This bed joins an inspection machine's welded frame to the conveyor and camera gantry above. In mm, x counts from the middle and y from the machine's front.

- Frame posts below, 40 x 50: M10 threads at x ±263, y 27 and 790.
- Gantry legs above, 25 x 100, at x ±270.5, y 97 and 667: M8 threads 30 either side in y, a 5 mm dowel between.
- Upright plates, 15 thick, at y 146.5 and 624.5: M6 threads at x ±45 and ±205; front dowels at x ±135.
- Bearing block at x 159, y 62: M6 threads at ±14; it shifts in x to tension a belt.
- Shell lugs: M6 screws at x ±200, y 39.5 and 800.5.
- Cable bushings, 40 across: (-200, 735), (150, 735), (-90, 75), (215, 95).
- M4 earth screws: (-150, 770), (-215, 110), (205, 690).
- Conveyor: 250 N; gantry: 400 N; shell with its door and operator's arm, hanging on the four lugs: 750 N. Room: 587 x 837.

Everything that must line up stands on this one piece, so I make it a single flat plate of 6061-T6, 566 x 812 x 20 mm. Plate bought to size needs only drilling from both sides; a welded steel bed would have to be machined flat after welding.

Taken as a beam 763 mm long with all 650 N of conveyor and gantry in the middle, it would sag 650 x 763³ / (48 x 70,000 x 377,000) = 0.23 mm. From front to back, legs and uprights stand within 175 mm of the posts, so the real sag is far less. The shell's 750 N bears within 65 mm of the posts, most of it on the two front lugs, since the operator's arm reaches out in front. Even with all of it on those two, 375 N each, a strip of plate only 73 mm wide, from post to post across the machine, would sag just 375 x 63 x (3 x 526² - 4 x 63²) / (24 x 70,000 x 48,700) = 0.24 mm in its middle.

Legs and uprights are screwed from below, with heads sunk 9 and 7 mm; 11 and 13 mm of plate remain under them. Reamed holes, 8 mm deep, hold the dowels. The bearing block's M6 screws get 9 mm holes, which give it 1.5 mm either way for its belt. Shell and earth screws have threads in the plate.

The part in CadQuery (millimetres):

```python
"""Base plate."""

import cadquery as cq

DEPTH = 840
SKIN = 1.5
OPENING_Y = (147, 617)  # the openings in the shell's sides; the gantry legs stand just in front of them and behind
LUG_X = 200
LUG_HOLE = 38
POST_W = 40
POST_X, POST_Y = 263, (27, 790)
BASE_T, BASE_Y = 20, (3, 815)
BASE_X = POST_X + POST_W / 2
CABLE_HOLES, CABLE_HOLE_D = [(-200, 735), (150, 735), (-90, 75), (215, 95)], 40
BED_EARTHS = [(-150, 770), (-215, 110), (205, 690)]  # for the earth lead from the electrics below, and those on to the conveyor's front and rear rails
LEG_T = 25
LEG_W = 100
LEG_SCREW = 30
LEG_X = BASE_X - LEG_T / 2
LEG_Y = (OPENING_Y[0] - LEG_W / 2, OPENING_Y[1] + LEG_W / 2)
DOWEL_D, DOWEL_L = 5, 16
FRONT_RAIL_Y = 164
CONVEYOR_T = 10
WIDTH_PLATE_T = 15
WIDTH_PLATE_SCREWS = (-205, -45, 45, 205)
WIDTH_PLATE_DOWELS = (-135, 135)
WIDTH_PLATE_Y = (FRONT_RAIL_Y - CONVEYOR_T, OPENING_Y[1])  # their inner faces
WHEEL_X = 159
WHEEL_BLOCK = (44, 44, 72)
WHEEL_BLOCK_Y = 40
WHEEL_BLOCK_SCREW = 14
WHEEL_BLOCK_BORE = 9  # the block slides in these holes to tension its belt
CLEAR = {3: 3.4, 4: 4.5, 5: 5.5, 6: 6.6, 8: 9, 10: 11}
COUNTERBORE = {3: 6.5, 4: 8, 5: 9.5, 6: 11, 8: 14.5}
LEAD_IN = 0.5
PRESS = 0.03
LEG_SINK = 9
PLATE_SINK = 7

LEGS = [(x, y) for x in (-LEG_X, LEG_X) for y in LEG_Y]
LEG_SCREWS = [(x, y + s) for x, y in LEGS for s in (-LEG_SCREW, LEG_SCREW)]
POSTS = [(x, y) for x in (-POST_X, POST_X) for y in POST_Y]
LUG_SCREWS = [(x, y) for y in (SKIN + LUG_HOLE, DEPTH - SKIN - LUG_HOLE) for x in (-LUG_X, LUG_X)]
FRONT_PLATE_SCREWS = [(x, WIDTH_PLATE_Y[0] - WIDTH_PLATE_T / 2) for x in WIDTH_PLATE_SCREWS]
REAR_PLATE_SCREWS = [(x, WIDTH_PLATE_Y[1] + WIDTH_PLATE_T / 2) for x in WIDTH_PLATE_SCREWS]
WHEEL_BLOCK_SCREWS = [(WHEEL_X + s, WHEEL_BLOCK_Y + WHEEL_BLOCK[1] / 2) for s in (-WHEEL_BLOCK_SCREW, WHEEL_BLOCK_SCREW)]
PLATE_DOWELS = [(x, WIDTH_PLATE_Y[0] - WIDTH_PLATE_T / 2) for x in WIDTH_PLATE_DOWELS]  # in the front upright only; the conveyor's shafts between the two uprights locate the rear one

plate = (
    cq.Workplane("XY", origin=(0, BASE_Y[0], 0))
    .box(2 * BASE_X, BASE_Y[1] - BASE_Y[0], BASE_T, centered=(True, False, False))
)

# Cable holes with a lead-in
plate = (
    plate.copyWorkplane(cq.Workplane("XY", origin=(0, 0, BASE_T)))
    .pushPoints(CABLE_HOLES).hole(CABLE_HOLE_D)
    .faces(">Z").edges("%CIRCLE").chamfer(LEAD_IN)
)

# Through holes, and blind reamed dowel holes, drilled 1 deeper than the reamer goes
plate = (
    plate.copyWorkplane(cq.Workplane("XY", origin=(0, 0, BASE_T)))
    .pushPoints(POSTS).hole(CLEAR[10])
    .pushPoints(LUG_SCREWS).hole(6)
    .pushPoints(BED_EARTHS).hole(4)
    .pushPoints(WHEEL_BLOCK_SCREWS).hole(WHEEL_BLOCK_BORE)
    .pushPoints(LEG_SCREWS).hole(CLEAR[8])
    .pushPoints(FRONT_PLATE_SCREWS + REAR_PLATE_SCREWS).hole(CLEAR[6])
    .pushPoints(LEGS + PLATE_DOWELS).hole(DOWEL_D - PRESS, DOWEL_L / 2)
    .pushPoints(LEGS + PLATE_DOWELS).hole(DOWEL_D - 0.2, DOWEL_L / 2 + 1)
)

# Counterbores in the underside
plate = (
    plate.copyWorkplane(cq.Workplane("XY"))
    .pushPoints(LEG_SCREWS).circle(COUNTERBORE[8] / 2).cutBlind(LEG_SINK)
    .pushPoints(FRONT_PLATE_SCREWS + REAR_PLATE_SCREWS).circle(COUNTERBORE[6] / 2).cutBlind(PLATE_SINK)
)

result = plate
```
